Floor of an 80 kg delivery robot's frame. Datum: the floor under the middle of the drive axle; x across, y to the rear. The part's upper face is 44 mm high.

- Two frame walls stand on it, with M5 threads at x ±99, y -90, -25 and 70. Two pillars with M6 threads: (±50, -228).
- Screwed down from above: bridges, M5 at (±40, -90) and (±40, 75); wheel arches, M4 at (±175, ±101); a resistor, M4 at (-45, -53.5) and (25, -16.5); rubber buffers with M6 studs at (±122.25, 55), 100 N each.
- Side brackets with M4 threads, screwed from below: (±219, ±92).
- Drive wheels, 165 across and 48 wide, at x ±176, axle 82.5 high; hubs 106 across and 66 wide. They leave sideways. Clamps of 27 x 45 at (±122.25, 0) are fitted from below.
- Front casters sweep 129 mm circles at (±146, -178). A roller, 65 x 24, turns at (0, -220), 44.5 high.
- The surrounding shell is 483 x 533 inside, with rounded corners.
- Steps of 20 mm pass below; wet floors.
- 1,000 a year.

Everything here meets one plane, so the part is a flat plate: 5 mm S235, laser-cut, tapped and powder-coated. At 1,000 a year a cutting program costs less than a die. Five millimetres gives the M5 screws one diameter of thread, and the underside stays 39 mm up, clear of a 20 mm step.

The wheel bays are open to the side, so a wheel draws straight out. Each is stepped: 5 mm clear of the tyre's inner face, 3 mm clear of the hub, then a narrow window 50 mm wide through which the clamp goes in from below.

In front, 134 mm circles clear the swinging casters, and the corners outside them are cut away. A 44 mm slot, open at the front edge, clears the roller. Behind the wheels the plate ends at y = 110, just past the last fixings. Its outline is 476 mm wide, which leaves about 3.5 mm to the shell.

Parts screwed from above get threads in the plate; those with their own threads get clearance holes.

CAD program (CadQuery, mm):

```python
"""Bottom plate. Each wheel's bay is open to the side, and has a window under the axle clamp."""

import math
import cadquery as cq

CLEAR = {3: 3.4, 4: 4.5, 5: 5.5, 6: 6.6, 8: 9}  # ISO 273, medium
CORE_X, CORE_Y, SIDE_FLAT, END_FLAT, BOW = 150, 175, 20, 40, 11
FLOOR_Z, FLOOR_T, FLOOR_R, FLOOR_END = 44, 5, 88, 110
BRIDGE_SCREWS, REAR_BRIDGE_SCREWS = ([(-40, y), (40, y)] for y in (90, 75))
SHORT_PILLARS = [(-50, 228), (50, 228)]
FRAME_X = 99
FRAME_T = 10
FLOOR_SCREW_YS = (-90, -25, 70)
SIDE_SCREWS = [(219, -92), (219, 92)]
ARCH_X = 175
ARCH_SCREW_Y = 101
FRAME_OUT = FRAME_X + FRAME_T / 2
WHEEL_D = 165
TYRE_W = 48
WHEEL_X = 176
HUB_D = 106
HUB_W = 66
CASTER_X = 146
CASTER_WHEEL_Y = 158
TRAIL = 20
CASTER_ROOM = 134
ROLLER_D = 65
ROLLER_W = 24
ROLLER_Y = 220
CASTER_Y = CASTER_WHEEL_Y + TRAIL
PIVOT_Y = 100
WASHER_T = 3
SLEEVE_L = 30.5
ROCKER_W = 27
CLAMP_L = 45
DROOP_ARM = 45
ROCKER_X = FRAME_OUT + WASHER_T + SLEEVE_L / 2
RESISTOR_PLACE = (-10, -35)
RESISTOR_SCREWS = [(-35, -18.5), (35, 18.5)]


def both(points):
    """The points, and the same turned half round."""
    return [(s * x, s * y) for s in (1, -1) for x, y in points]


def ahead(points):
    """The points, turned half round to the front."""
    return [(-x, -y) for x, y in points]


def pairs(points):
    """The points on the left, then their mirror images on the right."""
    return [(s * x, y) for s in (1, -1) for x, y in points]


def on_walls(ys):
    return pairs([(FRAME_X, y) for y in ys])


def bow(run):
    """Radius and angle of the arc that falls back by BOW over that run."""
    radius = (run ** 2 + BOW ** 2) / (2 * BOW)
    return radius, math.degrees(math.asin(run / radius))


SIDE_BOW, END_BOW = bow(CORE_Y - BOW - SIDE_FLAT), bow(CORE_X - BOW - END_FLAT)
ARCS = [((CORE_X - SIDE_BOW[0], SIDE_FLAT), *SIDE_BOW), ((CORE_X - BOW, CORE_Y - BOW), 0, 90 - SIDE_BOW[1] - END_BOW[1]), ((END_FLAT, CORE_Y - END_BOW[0]), *END_BOW)]

floor = cq.Workplane("XY", origin=(0, 0, FLOOR_Z - FLOOR_T))


def outline(r):
    """A quarter of the outline."""
    plan = floor.moveTo(0, 0).lineTo(CORE_X + r, 0).lineTo(CORE_X + r, SIDE_FLAT)
    start = 0
    for (x, y), radius, angle in ARCS:
        middle, end = [
            (x + (radius + r) * math.cos(math.radians(a)), y + (radius + r) * math.sin(math.radians(a)))
            for a in (start + angle / 2, start + angle)
        ]
        plan = plan.threePointArc(middle, end)
        start += angle
    return plan.lineTo(0, CORE_Y + r).close()


def window(points, length, width, r):
    """Cutters with rounded corners, centred on the points."""
    return floor.pushPoints(points).rect(length, width).extrude(FLOOR_T).edges("|Z").fillet(r)


DROOP_BUFFERS = pairs([(ROCKER_X, PIVOT_Y - DROOP_ARM)])
ARCH_SCREWS = pairs([(ARCH_X, s * ARCH_SCREW_Y) for s in (-1, 1)])
RESISTOR_HOLES = [(RESISTOR_PLACE[0] + x, RESISTOR_PLACE[1] + y) for x, y in RESISTOR_SCREWS]
FLOOR_TAPS = ((4, ARCH_SCREWS + RESISTOR_HOLES), (5, REAR_BRIDGE_SCREWS + ahead(BRIDGE_SCREWS)), (6, DROOP_BUFFERS))

plate = outline(FLOOR_R).extrude(FLOOR_T).mirror("YZ", union=True).mirror("XZ", union=True)
beyond = cq.Workplane("XY").box(600, 200, 100, centered=(True, False, True)).translate((0, FLOOR_END, FLOOR_Z))
plate = plate.cut(beyond).faces(">Y").edges("|Z").fillet(6)

for start, width in ((WHEEL_X - TYRE_W / 2 - 5, WHEEL_D + 1), (WHEEL_X - HUB_W / 2 - 3, HUB_D), (ROCKER_X - ROCKER_W / 2 - 2, CLAMP_L + 5)):
    plate = plate.cut(window(pairs([(start + CORE_X / 2, 0)]), CORE_X, width, 3))

plate = plate.cut(window([(0, -ROLLER_Y - 20)], ROLLER_W + 20, ROLLER_D + 50, 6))

plate = plate.cut(floor.pushPoints(pairs([(CASTER_X, -CASTER_Y)])).circle(CASTER_ROOM / 2).extrude(FLOOR_T))
plate = plate.cut(
    floor.pushPoints(pairs([(CASTER_X + CASTER_ROOM / 4, -CASTER_Y - CASTER_ROOM / 4)]))
    .rect(CASTER_ROOM + 20, CASTER_ROOM - 20)
    .extrude(FLOOR_T)
)

for d, points in ((CLEAR[6], ahead(SHORT_PILLARS)), (CLEAR[5], on_walls(FLOOR_SCREW_YS)), (CLEAR[4], both(SIDE_SCREWS)), *FLOOR_TAPS):
    plate = plate.cut(floor.pushPoints(points).circle(d / 2).extrude(FLOOR_T))

result = plate
```
